An infrared sensing head watches hot seeds through a quartz disc in the cap of a vacuum chamber. One part has to hold the disc in its port and carry the head. Heights count outward from the port's mouth. The port is threaded M24 × 1.5, 8 mm deep; at its floor lies a PTFE washer, Ø20/14, on the Ø20 disc, which must be pressed onto its O-ring. The line of sight is 10 mm wide. The cap leaves only a 25 mm cylinder free up to height 15, and a spanner fits above that. The head screws in with M12 × 1, 9 mm long, and its shoulder may sit up to 60 mm out. Room air, warm cap, 20 pieces a year.

Holding the disc and aiming the head with one turned piece keeps both on the port's axis. It is made of 304 bar: a steel thread lasts in an aluminium cap when the disc is taken out for cleaning.

The lower 12 mm carry M24 × 1.5, from the end face up to height 4. The end face meets the washer with 8 mm in the port; the other 4 mm let it go on and press the washer and disc onto the O-ring before the thread's run-out reaches the mouth. Up to height 26 the body stays at Ø24, so it passes down the 25 mm space without a shoulder. Two flats, 21 mm across, run from 16 to 27.5, where the spanner fits.

Above, it narrows to Ø18, which leaves 3 mm round the head's M12 thread. That thread is 12 mm deep for a 9 mm nose, so the head seats on its shoulder at height 40. The bore is 11 mm, the tapping size of M12 × 1, all the way through: one drill, and 0.5 mm clear round the sight line.

The model, in OpenSCAD:

```openscad
// Pyrometer tube.

$fn = 96;

SENSOR_THREAD = [12, 1];
PORT_THREAD = [24, 1.5];
PORT_THREAD_L = 8;
PYRO_FLATS_AT = 16;
PYRO_THREAD_L = 12;
PYRO_TUBE_L = 40;
eps = 0.01;

// The tapping drill.
function core(thread) = thread[0] - thread[1];

// A cylinder of diameter d from z0 to z1.
module disc(d, z0, z1) {
    translate([0, 0, z0])
        cylinder(d = d, h = z1 - z0);
}

// A block centred on z, from z0 to z1.
module block(wide, long, z0, z1) {
    translate([-wide / 2, -long / 2, z0])
        cube([wide, long, z1 - z0]);
}

r = PORT_THREAD[0] / 2;

module tube() {
    difference() {
        rotate_extrude()
            polygon([
                [0, -PORT_THREAD_L],
                [r - 1, -PORT_THREAD_L],
                [r, 1 - PORT_THREAD_L],
                [r, 26],
                [9, 29],
                [9, PYRO_TUBE_L],
                [0, PYRO_TUBE_L]
            ]);
        disc(core(SENSOR_THREAD), -PORT_THREAD_L - eps, PYRO_TUBE_L + eps);
        disc(SENSOR_THREAD[0], PYRO_TUBE_L - PYRO_THREAD_L, PYRO_TUBE_L + eps);
        for (y = [-15.5, 15.5])
            translate([0, y, 0])
                block(30, 10, PYRO_FLATS_AT, 29);
    }
}

tube();
```
